Two of these hold a spray tank down in a robot's hull. Sizes are in mm from the tank's lower front edge, aft and up.

- The plastic tank is 230 deep and 422 high, and its size scatters by a few millimetres. Stops at its foot keep it from sliding.
- Front fixing: an M6 rivet nut, its face at (-30, 321.5). Rear fixing: another at (252, 277). Both are screwed from above.
- A sponge pad 15 thick and 170 x 40 goes between part and tank top, squeezed to 10.
- A gutter ends 6 ahead of the tank, above height 400. The roof is at 440.
- Load: 50 kg of full tank thrown up at 1 g, shared by both.
- Splashes of spray liquid. 200 a year.

A folded strip goes over the tank like a bracket and needs no buckle: 40 mm wide, to match the pad, and 2 mm thick in DC01. Laser cutting and four folds make it.

It clears the tank by 3 mm in front and behind, so a moulding 3 mm too large on each side still fits. With its 2 mm of metal it ends 5 mm ahead of the tank, 1 mm short of the gutter. The top lies 10 mm above the tank, where the squeezed sponge takes up the height, and ends 6 mm under the roof.

The feet turn outward at two heights, as the nuts lie, each with a 7 mm hole. Thrown up at 1 g, each foot takes about 123 N at up to 27 mm from its screw: 3.3 N m, or 150 MPa at the screw, where the hole leaves 33 mm of width. DC01 may yield from 140 MPa, so the skin may just give there, but the section carries 4.6 N m before it folds. The flat top is bent harder and may take a set; that is to be tested. Zinc plating covers the cut edges against the liquid.

The model, in FreeCAD:

```python
"""Tank strap. Clears the tank all round; a sponge pad under its top takes up the moulding's scatter.

y runs aft and z up; the tank's lower front edge lies at y = 470, z = 178.
"""

import math
import FreeCAD as App
import Part
from FreeCAD import Vector

CLEAR = {4: 4.5, 5: 5.5, 6: 7, 10: 11, 12: 13.5}  # clearance holes
RIVET_NUT = (9, 13, 1.5, 12)  # M6: hole, head, height of the head, length when set
SHEET = 2
PLATE = 3
BELLY_Z = 175
FENDER_Z = 455
FLOOR_Z, LEDGE_Z = BELLY_Z + PLATE, FENDER_Z + PLATE
FRAME_TUBE = 40
POST_YS = (-190, 440)
OUTRIGGER_TOP = LEDGE_Z + FRAME_TUBE
TANK = (540, 230, 422)
TANK_Y = 585
TANK_TOP, TANK_BACK_Y = FLOOR_Z + TANK[2], TANK_Y + TANK[1] / 2
TANK_PLAY = 3
STRAP_W = 40
STRAP_SCREW_Y = 722
STRAP_GAP = 10


def bent(points, t):
    """The section of a folded sheet that lies on the left of the line through points. The inner bend radius is t."""
    points = [Vector(0, y, z) for y, z in points]
    ways = [(b - a).normalize() for a, b in zip(points, points[1:])]
    lefts = [Vector(0, -w.z, w.y) for w in ways]
    skins = []
    for depth in (0, t):
        edges, here = [], points[0] + lefts[0] * depth
        for k, corner in enumerate(points[1:-1]):
            turn = math.atan2(ways[k].cross(ways[k + 1]).x, ways[k].dot(ways[k + 1]))
            r = 2 * t if turn > 0 else -t
            centre = corner - ways[k] * (r * math.tan(turn / 2)) + lefts[k] * r
            middle = (lefts[k] + lefts[k + 1]).normalize()
            arc = [centre - n * (r - depth) for n in (lefts[k], middle, lefts[k + 1])]
            edges += [Part.LineSegment(here, arc[0]).toShape(), Part.Arc(*arc).toShape()]
            here = arc[2]
        skins.append([*edges, Part.LineSegment(here, points[-1] + lefts[-1] * depth).toShape()])
    start, end = [Part.LineSegment(points[k], points[k] + lefts[k] * t).toShape() for k in (0, -1)]
    return Part.Face(Part.Wire([*skins[0], end, *reversed(skins[1]), start]))


def holes(z, points, d, depth):
    """Round holes from the level z, depth upward."""
    return [Part.makeCylinder(d / 2, depth, Vector(x, y, z)) for x, y in points]


STRAP_FEET = [(POST_YS[1], OUTRIGGER_TOP + RIVET_NUT[2]), (STRAP_SCREW_Y, FENDER_Z)]

front, back, top = TANK_Y - TANK[1] / 2 - TANK_PLAY, TANK_BACK_Y + TANK_PLAY, TANK_TOP + STRAP_GAP
(y0, z0), (y1, z1) = STRAP_FEET
line = [(y0 - 15, z0), (front, z0), (front, top), (back, top), (back, z1), (y1 + 15, z1)]
part = bent(line, SHEET).translated(Vector(-STRAP_W / 2, 0, 0)).extrude(Vector(STRAP_W, 0, 0))
part = part.cut(holes(z1, [(0, y0), (0, y1)], CLEAR[6], z0 - z1 + SHEET))

result = part
Part.show(result)
```
